- Foot of a six-axis robot arm. It carries the first, vertical axis and houses that axis's drive. 3000 a year.
- Datum: the vertical axis and the bench, z = 0; x forward.
- Bench: four M10 bolts at x, y = ±77.
- Reducer: seats at z = 164 on an 84 mm pilot; twelve M4 screws on a 101 mm circle, the first at 15°.
- Seal track: a ring of 118.92 bore, pressed on round the reducer's seat, its lower edge at z = 151.5.
- The turret turns above z = 153.
- Motor: 60 square, 114 long, hanging from z = 121, axis at x = -49.1.
- Connector plate behind: 108 wide, z = 11 to 133, face at x = -102; M4 screws at y = ±47.5, z = 18, 72, 126, and at y = 0, z = 18, 126.
- Closing plate below: 3 mm on a gasket squeezed to 0.8; radius 87, with a tail 128 wide back to x = -102; eleven M4 screws. It must not touch the bench.
- Earth wire: its ring lies on a bare face inside, at x = -30, y = 59, z = 12, under an M4 screw from below.
- Rating plate: on a pad on the left side, 60 wide, up to z = 92.
- Loads: 127 N m turning, about 200 N m tilting.
- Hosed down; IP67.

The drive needs a closed room that opens below and behind. I cast it in A356 in a gravity die round one sand core; 3000 a year pays for the die.

A round column, 156 across at its top, carries the reducer. A box behind it, 110 wide, makes room for the motor and connectors. The foot is 190 square and 15 thick, which leaves 18 mm from each bolt's centre to the edge. Across a 154 mm bolt square, 200 N m lifts each pair of bolts with only 1.3 kN.

The top spigot is 119 mm, so the seal track has 0.08 of interference. The closing plate lies in a recess of 4.5. Plate and squeezed gasket take 3.8, so the plate stays 0.7 clear of the bench and the machined foot alone bears.

All plate threads are blind, because a through thread would let water in. Bosses inside the back wall give the rear ones depth. Three machining directions, below, above and behind, reach every face.

The model, in CadQuery:

```python
"""Base."""

import math
import cadquery as cq

STOCK = 2  # on the machined faces of castings
WALL = 5
DRAFT = math.tan(math.radians(1.5))
LEAD_IN = 0.5
THREAD, PITCH = 4, 0.7
CLEAR = 11
RED_J1_PCD, RED_J1_PILOT = 101, 84
FOOT, FOOT_T, FOOT_BOLTS = 190, 15, 154
COLUMN_R, BASE_TOP = 78, 151
BOX_BACK, BOX_HALF, BOX_TOP = -102, 55, 138
LABEL_HALF, LABEL_Y, LABEL_TOP = 30, 90, 92  # the pad for the rating plate
J1_SEAT = 164
J1_SPIGOT, J1_SHOULDER = 119, BASE_TOP + 0.5  # the seat of the ring that the seal runs on
BASE_EARTH = (-30, 59, 12)
BOTTOM_RECESS = 4.5
BOTTOM_R = 87
WINDOW = (-42, 22, 42, 121, 8)
BOTTOM_BOSS_D, PANEL_BOSS_D, SIDE_BOSS_D, PANEL_BOSS_L = 13, 17, 10, 12  # inside the back wall, they keep the plates' threads blind


def outline(on, corners, inset=0.0):
    """A rectangle (u0, v0, u1, v1, r) with round corners, drawn in by inset."""
    u0, v0, u1, v1, r = corners
    u0, v0, u1, v1 = u0 + inset, v0 + inset, u1 - inset, v1 - inset
    r = max(r - inset, min(r / 2, 4))
    return (
        on.moveTo(u0 + r, v0)
        .lineTo(u1 - r, v0)
        .tangentArcPoint((r, r))
        .lineTo(u1, v1 - r)
        .tangentArcPoint((-r, r))
        .lineTo(u0 + r, v1)
        .tangentArcPoint((-r, -r))
        .lineTo(u0, v0 + r)
        .tangentArcPoint((r, -r))
        .close()
    )


def slab(corners, *levels):
    """An outline carried through levels (height, inset): a drafted extrusion."""
    wires = [outline(cq.Workplane("XY", origin=(0, 0, height)), corners, inset).val() for height, inset in levels]
    return cq.Workplane(obj=cq.Solid.makeLoft(wires, True))


def turned(profile):
    """A profile of (radius, height) revolved about the column's axis."""
    return cq.Workplane("XZ").polyline(profile).close().revolve(360, (0, 0, 0), (0, 1, 0))


def rods(on, d, length):
    """Round bosses at the points of a workplane, along its normal; they narrow toward the end by DRAFT."""
    rod = cq.Solid.makeCone(d / 2, d / 2 - DRAFT * length, length).rotate((0, 0, 0), (0, 0, 1), 37)
    return on.eachpoint(lambda loc: rod.moved(loc), True)


def tapped(on, depth):
    """Threaded holes at the points of a workplane, along its normal, with two pitches of core beyond the thread."""
    thread = on.circle(THREAD / 2).extrude(depth)
    core = on.circle((THREAD - PITCH) / 2).extrude(depth + 2 * PITCH)
    return thread.union(core)


BOX_PLAN = (BOX_BACK - 1.5, -BOX_HALF, 0, BOX_HALF, 5)
LABEL_PAD = (-LABEL_HALF, 40, LABEL_HALF, LABEL_Y, 6)
PANEL_ROWS = (18, 72, 126)
BOTTOM_BOSSES, PANEL_BOSSES = [(BOX_BACK + 6, y) for y in (22, -22)], [(0, z) for z in PANEL_ROWS[::2]]
SIDE_BOSSES = [(y, z) for y in (47.5, -47.5) for z in PANEL_ROWS]
BOTTOM_SCREWS = [
    *[(163 / 2 * math.cos(math.radians(a)), 163 / 2 * math.sin(math.radians(a))) for a in range(-120, 121, 40)],
    (-88, 58),
    (-88, -58),
    *BOTTOM_BOSSES,
]
PANEL_SCREWS = [*SIDE_BOSSES, *PANEL_BOSSES]

# skin
skin = (
    turned([(0, 0), (COLUMN_R + BASE_TOP * DRAFT, 0), (COLUMN_R, BASE_TOP), (0, BASE_TOP)])
    .union(slab(BOX_PLAN, (-STOCK, -(BOX_TOP + STOCK) * DRAFT), (BOX_TOP, 0)))
    .edges(cq.selectors.BoxSelector((-70, -70, 20), (-40, 70, 130)))
    .fillet(12)
    .faces(">Z")
    .edges()
    .fillet(2)
)
skin = (
    skin.union(slab(LABEL_PAD, (0, -LABEL_TOP * DRAFT), (LABEL_TOP - 2, 0), (LABEL_TOP, 2)))
    .union(slab((-FOOT / 2, -FOOT / 2, FOOT / 2, FOOT / 2, 10), (-STOCK, 0), (FOOT_T - 1.5, 0.5), (FOOT_T, 2)))
    .union(slab((BOX_BACK - 4, -69, -80, 69, 3), (-STOCK, 0), (FOOT_T - 6, 0.4), (FOOT_T - 5, 1.4)))  # backs the corners of the bottom gasket
    .union(rods(cq.Workplane("XY", origin=(0, 0, BASE_TOP)), J1_SPIGOT + 2 * STOCK + 1, J1_SEAT + STOCK - BASE_TOP))
)

# room inside the casting
ceiling = BASE_TOP - WALL
room = (
    turned([
        (0, -5),
        (COLUMN_R - 3, -5),
        (COLUMN_R - 6, ceiling - 4),
        (COLUMN_R - 10, ceiling),
        (58, ceiling),
        (54, ceiling + 5),
        (RED_J1_PILOT / 2 - STOCK, ceiling + 5),
        (RED_J1_PILOT / 2 - STOCK - 0.5, J1_SEAT + 5),
        (0, J1_SEAT + 5),
    ])
    .union(slab((BOX_BACK + 8, 6 - BOX_HALF, -20, BOX_HALF - 6, 10), (-5, -3), (BOX_TOP - WALL, 0)))
    .union(slab(LABEL_PAD, (FOOT_T, WALL - 2), (LABEL_TOP - WALL, WALL)))
    .union(outline(cq.Workplane("YZ", origin=(BOX_BACK - 10, 0, 0)), WINDOW).extrude(24))
)
for spots, d in ((PANEL_BOSSES, PANEL_BOSS_D), (SIDE_BOSSES, SIDE_BOSS_D)):
    room = room.cut(rods(cq.Workplane("YZ", origin=(BOX_BACK - 10, 0, 0)).pushPoints(spots), d, PANEL_BOSS_L + 10))
room = room.cut(rods(cq.Workplane("XY", origin=(0, 0, -5)).pushPoints(BOTTOM_BOSSES), BOTTOM_BOSS_D, FOOT_T + 6))

# a lug on the wall, with a pad that is faced for an earth wire's ring
earth_x, earth_y, earth_z = BASE_EARTH
room = room.cut(
    cq.Workplane("XY", origin=(earth_x - 2, earth_y + 4, earth_z + 0.5)).circle(11).extrude(10.5)
).cut(
    cq.Workplane("XY", origin=(earth_x, earth_y, earth_z - STOCK)).circle(4.5).extrude(STOCK + 1)
)

casting = skin.cut(room)

# bottom, back and top are faced
base = casting.intersect(
    cq.Workplane("XY").box(300, 300, J1_SEAT, centered=(False, True, False)).translate((BOX_BACK, 0, 0))
)

# bottom
base = (
    base.cut(cq.Workplane("XY").circle(BOTTOM_R + 1).extrude(BOTTOM_RECESS))
    .cut(cq.Workplane("XY").box(80, 130, BOTTOM_RECESS, centered=(False, True, False)).translate((-120, 0, 0)))
    .cut(tapped(cq.Workplane("XY", origin=(0, 0, BOTTOM_RECESS)).pushPoints(BOTTOM_SCREWS), 7.5))
    .cut(cq.Workplane("XY", origin=(earth_x, earth_y, earth_z - 3)).circle(5.5).extrude(3))
    .cut(tapped(cq.Workplane("XY", origin=BASE_EARTH), 7))
    .cut(cq.Workplane("XY").rarray(FOOT_BOLTS, FOOT_BOLTS, 2, 2).circle(CLEAR / 2).extrude(FOOT_T + 1))
)

# seat of the first joint
base = (
    base.cut(turned([
        (J1_SPIGOT / 2 - LEAD_IN, J1_SEAT),
        (J1_SPIGOT / 2, J1_SEAT - LEAD_IN),
        (J1_SPIGOT / 2, J1_SHOULDER),
        (J1_SPIGOT / 2 + 16, J1_SHOULDER),
        (J1_SPIGOT / 2 + 16, J1_SEAT),
    ]))
    .cut(turned([
        (0, J1_SEAT - 17),
        (RED_J1_PILOT / 2, J1_SEAT - 17),
        (RED_J1_PILOT / 2, J1_SEAT - LEAD_IN),
        (RED_J1_PILOT / 2 + LEAD_IN, J1_SEAT),
        (0, J1_SEAT),
    ]))
    .cut(tapped(cq.Workplane("YX", origin=(0, 0, J1_SEAT)).polarArray(RED_J1_PCD / 2, 15, 360, 12), 10.5))
)

# back
base = base.cut(tapped(cq.Workplane("YZ", origin=(BOX_BACK, 0, 0)).pushPoints(PANEL_SCREWS), 8))

result = base
```
